While the breaker truck is in the panel, its frame must stay earthed through a sliding contact on a fixed copper strip. I need that contact, 500 a year.

The datum is the strip's top face, front end and left edge. The strip is 80 wide, 380 long and 4 thick, and lies on a flat sheet. Two bolt heads, 15 across and 5 high, stand on it 14 from the left edge, 20 and 330 from the front. The truck's underside is 67 above the strip. In test position it offers two M8 threads 59 ahead of the strip's front end, 40 and 66 from the left edge.

The contact must touch the strip in test position, stay on it through 200 mm of travel rearward, and find its way back on after the truck has been right out. The fault to carry is 25 kA for 4 s. Indoors; the strip is bare.

The contact must be spring and conductor at once. It is two nested leaves of CuCr1Zr, which stays springy where plain copper would go slack, laser-cut, bent, silver plated and then welded together at the foot.

A foot with two 9 mm holes lies under the truck. From it both leaves slope down 61 over 95 to a flat sole 30 long, which sits 60 to 90 behind the strip's front end in test position and 260 to 290 after racking. Free, the leaves are bent 2° further than they sit, about 3.5 lower at the sole, and should together press with some 250 N; that is to be tested. The lower leaf's toe turns up 12, so it climbs the strip's 4 mm edge.

The leaves are 50 wide, which passes the bolt heads with 6 to spare.

**The fault rating takes two slit leaves.** A single leaf would have 50 × 3.04 = 152 mm², so 25 kA would be 164 A/mm². Over 4 s that would heat it by at least (164×10⁶)² × 2.1×10⁻⁸ × 4 / 3.45×10⁶ ≈ 650 K. Bare copper would need about 230 mm², and this alloy, which conducts less well, about 255 mm². So a second silver-plated leaf, also 50 × 3.04, lies on top of the first from foot to sole, under the same two screws, and is bent to press on it. The upper one has its bends 1 further back, so that they nest, and ends 5 ahead of the toe's bend. A weld 2 deep along the foot's front edge makes them one part; it lies well ahead of the bends, which must stay springy. The truck's designer is asked for M8 × 20 screws, as 6.1 of leaf lies under their heads.

That alone would not keep the sole on the strip. The fault's first peak is about 63 kA, which throws a single touching point off with about 4.5×10⁻⁷ × 63000² ≈ 1800 N. So both leaves are also slit lengthwise, from the free end to the foot, by nine laser cuts 0.3 wide that lie in line and leave ten tongues. Each tongue then takes about 6.3 kA at the peak, which lifts it with about 18 N, and presses with some 25 N. The slits leave 47.3 × 6.08 = 288 mm², so 25 kA is 87 A/mm² and the same sum gives about 185 K. The pressure is to be tested, and also that the tongues neither lift nor weld at 25 kA for 4 s with the 63 kA peak.

The part in FreeCAD (millimetres):

```python
"""Earth shoe. Two nested leaves under the chassis, 288 mm2 together, drawn as they sit on the earth strip in test position.
Both must be made with the bend at the foot 2 degrees sharper than drawn, which sets the sole about 3.5 deeper, to slide on the strip with about 250 N.

x runs to the right, y rearward and z up. The strip's left edge lies at x = -168, its front end at y = 180 and its top face at z = 808.28.
"""

import math
import FreeCAD as App
import Part
from FreeCAD import Vector


def grid(us, vs):
    return [(u, v) for u in us for v in vs]


def both(half, middle=0):
    return (middle - half, middle + half)


SHEET = 2.28
PLATE = 3.04
PLATE_5 = 4.76
CLEAR = {3: 3.4, 4: 4.5, 5: 5.5, 6: 6.6, 8: 9, 10: 11, 12: 13.5}
SHELF_Z = 802
EARTH_STRIP_T = 4
EARTH_STRIP_TOP = SHELF_Z + SHEET + EARTH_STRIP_T
CHASSIS_Z = (815, 880)
CHASSIS_UNDER = CHASSIS_Z[1] - PLATE_5
SHOE_X = -115
SHOE_Y = 240
SHOE_W = 50
SHOE_REACH = 95
SHOE_SCREWS = grid(both(13, SHOE_X), [SHOE_Y - SHOE_REACH - 24])
NEST = 1  # the upper leaf's bends lie so far behind the lower one's
GAP = 0.1  # drawn between the leaves, which in truth touch at foot and sole
WELD = 2  # depth of the weld along the foot's front edge, which joins the leaves
TONGUES, SLIT = 10, 0.3  # each tongue touches the strip by itself, so that a fault's peak does not throw it off


def joined(turns):
    """A face through corners (one point) and arcs (three points), with straight lines between them."""
    edges = []
    for this, following in zip(turns, turns[1:] + turns[:1]):
        if len(this) == 3:
            edges.append(Part.Arc(*this).toShape())
        edges.append(Part.LineSegment(this[-1], following[0]).toShape())
    return Part.Face(Part.Wire(edges))


def outline(x, corners):
    """A polygon of corners (u, v) or (u, v, radius)."""
    points = [Vector(x, corner[0], corner[1]) for corner in corners]
    turns = []
    for k, corner in enumerate(corners):
        here = points[k]
        if len(corner) == 2:
            turns.append([here])
            continue
        back = (points[k - 1] - here).normalize()
        ahead = (points[(k + 1) % len(points)] - here).normalize()
        half = back.getAngle(ahead) / 2
        reach, crown = corner[2] / math.tan(half), corner[2] / math.sin(half) - corner[2]
        turns.append([here + back * reach, here + (back + ahead).normalize() * crown, here + ahead * reach])
    return joined(turns)


def pierce(shape, level, d, spots):
    """Holes through the sheet that has a face at this level."""
    drills = [Part.makeCylinder(d / 2, 2 * (PLATE + 1), Vector(x, y, level - PLATE - 1)) for x, y in spots]
    return shape.cut(drills)


def slit(shape, start):
    """Parts a leaf into tongues, from start to its free end."""
    xs = [SHOE_X - SHOE_W / 2 + k * SHOE_W / TONGUES for k in range(1, TONGUES)]
    size = (SLIT, 2 * SHOE_REACH, CHASSIS_UNDER - EARTH_STRIP_TOP + 2)
    return shape.cut([Part.makeBox(*size, Vector(x - SLIT / 2, start, EARTH_STRIP_TOP - 1)) for x in xs])


def fold(start, end, path, t, radii=1):
    """A strip bent along a path, which follows the face that is outside in the first bend; the inside radius is so many thicknesses."""
    points = [Vector(start, y, z) for y, z in path]
    runs = [(b - a).normalize() for a, b in zip(points, points[1:])]
    hand = math.copysign(1, runs[0].cross(runs[1]).x)
    normals = [Vector(0, -run.z, run.y) * hand for run in runs]
    first, last = points[0] + normals[0] * t, points[-1] + normals[-1] * t
    near, far = [path[0]], [(first.y, first.z)]
    for here, a, b in zip(points[1:], normals, normals[1:]):
        outside = a.cross(b).x * hand > 0
        there = here + (a + b) * (t / (1 + a.dot(b)))
        near.append((here.y, here.z, (radii + outside) * t))
        far.append((there.y, there.z, (radii + 1 - outside) * t))
    face = outline(start, [*near, path[-1], (last.y, last.z), *far[::-1]])
    return face.extrude(Vector(end - start, 0, 0))


top, sole, knee = CHASSIS_UNDER, EARTH_STRIP_TOP + PLATE, SHOE_Y - SHOE_REACH
lower = [(knee - 38, top - PLATE - GAP), (knee, top - PLATE - GAP), (SHOE_Y, sole), (SHOE_Y + 30, sole), (SHOE_Y + 52, sole + 12)]
upper = [(knee - 38, top), (knee + NEST, top), (SHOE_Y + NEST, sole + PLATE + GAP), (SHOE_Y + 25, sole + PLATE + GAP)]
leaves = []
for path in (lower, upper):
    leaf = fold(*both(SHOE_W / 2, SHOE_X), path, PLATE, radii=2)
    leaf = pierce(leaf, path[0][1], CLEAR[8], SHOE_SCREWS)
    leaves.append(slit(leaf, knee - 4))
weld = Part.makeBox(SHOE_W, WELD, GAP, Vector(SHOE_X - SHOE_W / 2, knee - 38, top - PLATE - GAP))
part = leaves[0].fuse([weld, leaves[1]])

result = part
Part.show(result)
```
